This is the cross member on which the back of a weight bench stands.

- At mid-length it lies in a folded cradle, 150 mm long and shaped for a 60 mm round.
- Two M8 bolts hold it, 50 mm either side of the middle, running 23° from horizontal. Each passes through a 14 mm steel spacer tube that crosses the member.
- A soft cap covers each end. It reaches 36 mm inward, adds 4 mm to the length, and touches the floor at its inner rim.
- That contact must lie at least 200 mm from the middle, so that a user on the edge of the 320 mm wide backrest cannot tip the bench.
- The bench may be 650 mm wide at most.
- One foot may carry 1,000 N.

The cradle settles the 60 mm diameter; length and wall are mine to choose. I make it 552 mm long, which is 560 mm over the caps. The caps then touch the floor 240 mm from the middle, beyond the 200 mm asked for, and the bench stays well inside its width.

A 1.5 mm wall in S235 is enough. At the bolts, 1,000 N acts 190 mm away: 190 N m over about 3,930 mm³ is 48 MPa, a little more with the holes.

Those holes are 14.25 mm, through both walls, so that the spacers can be welded in and take the bolts' squeeze instead of the thin tube. They lie only 23° from horizontal, away from the top and bottom where bending is greatest.

The piece is sawn from stock and drilled, and powder coated only after the spacers are welded in.

CAD program (CadQuery, mm):

```python
"""Rear stabiliser."""

import cadquery as cq

FOOT_TUBE = (60, 1.5)
SPACER = (14, 2)  # welded in where an M8 frame bolt is tightened across a tube
WELD_PLAY = 0.25  # of a hole round the tube that is welded into it
SPACER_HOLE = SPACER[0] + WELD_PLAY
CAP_END = 4
REAR_WIDTH = 560
SADDLE_BOLTS = (-50, 50)


def round_tube(section, length):
    """Round tube along z, about its middle."""
    d, wall = section
    return (
        cq.Workplane("XY", origin=(0, 0, -length / 2))
        .circle(d / 2)
        .circle(d / 2 - wall)
        .extrude(length)
    )


spacer_holes = (
    cq.Workplane("YZ", origin=(-FOOT_TUBE[0], 0, 0))
    .pushPoints([(0, z) for z in SADDLE_BOLTS])
    .circle(SPACER_HOLE / 2)
    .extrude(2 * FOOT_TUBE[0])
)

result = round_tube(FOOT_TUBE, REAR_WIDTH - 2 * CAP_END).cut(spacer_holes)
```
